The body of a log grapple is a box open at the bottom, and this piece closes it, ties its two side cheeks together and shields the cylinder inside from logs. The cheeks' inner faces are 298 mm apart, and their lower edges run straight for 320 mm, centred on the grapple's axis. Six M12 bolts with 18 mm hexagon heads, on a 150 mm circle about that axis and with two of them on the line square to the cheeks, have their heads about 330 mm above and are tightened from below during assembly. Bark, mud and water collect inside the body. Make 300 a year.

Everything asked for lies in one plane, so the piece is a flat laser-cut sheet of 5 mm S355, 298 × 320 mm. It fits between the cheeks and is welded along both, which holds them at their distance.

The bolts are reached through six 36 mm holes on the same 150 mm circle. A socket for an 18 mm head, with its extension, passes with room to tilt. Neighbouring holes still have 39 mm of plate between them.

Dirt would pack round the cylinder, so there are two slots, 224 mm long and 30 wide, 120 mm either side of the middle. They lie near the cheeks, where the six holes leave room: 12 mm remains between a slot and the nearest hole, and 14 mm between slot and weld edge. Their ends are round, which avoids corners where a crack could start when a log hits the plate.

The model, in build123d:

```python
"""Belly plate."""

import math
from build123d import *

FLANGE_BOLT_R = 75
CHEEK_X = 149
BELLY_T = 5
BELLY_HALF = 160
BELLY_HOLE = 36
BELLY_SLOT = (120, 30)


def sin(angle):
    return math.sin(math.radians(angle))


def cos(angle):
    return math.cos(math.radians(angle))


def polar(r, angle, about=(0, 0)):
    return (about[0] + r * cos(angle), about[1] + r * sin(angle))


FLANGE_BOLT_AT = range(0, 360, 60)
FLANGE_BOLTS = [polar(FLANGE_BOLT_R, a) for a in FLANGE_BOLT_AT]

with BuildPart() as plate:
    with BuildSketch():
        Rectangle(2 * CHEEK_X, 2 * BELLY_HALF)
        with GridLocations(2 * BELLY_SLOT[0], 0, 2, 1):   # slots that let bark and water out
            SlotOverall(1.4 * BELLY_HALF, BELLY_SLOT[1], rotation=90, mode=Mode.SUBTRACT)
        with Locations(*FLANGE_BOLTS):                    # a socket reaches each flange bolt
            Circle(BELLY_HOLE / 2, mode=Mode.SUBTRACT)
    extrude(amount=BELLY_T)

result = plate.part
```
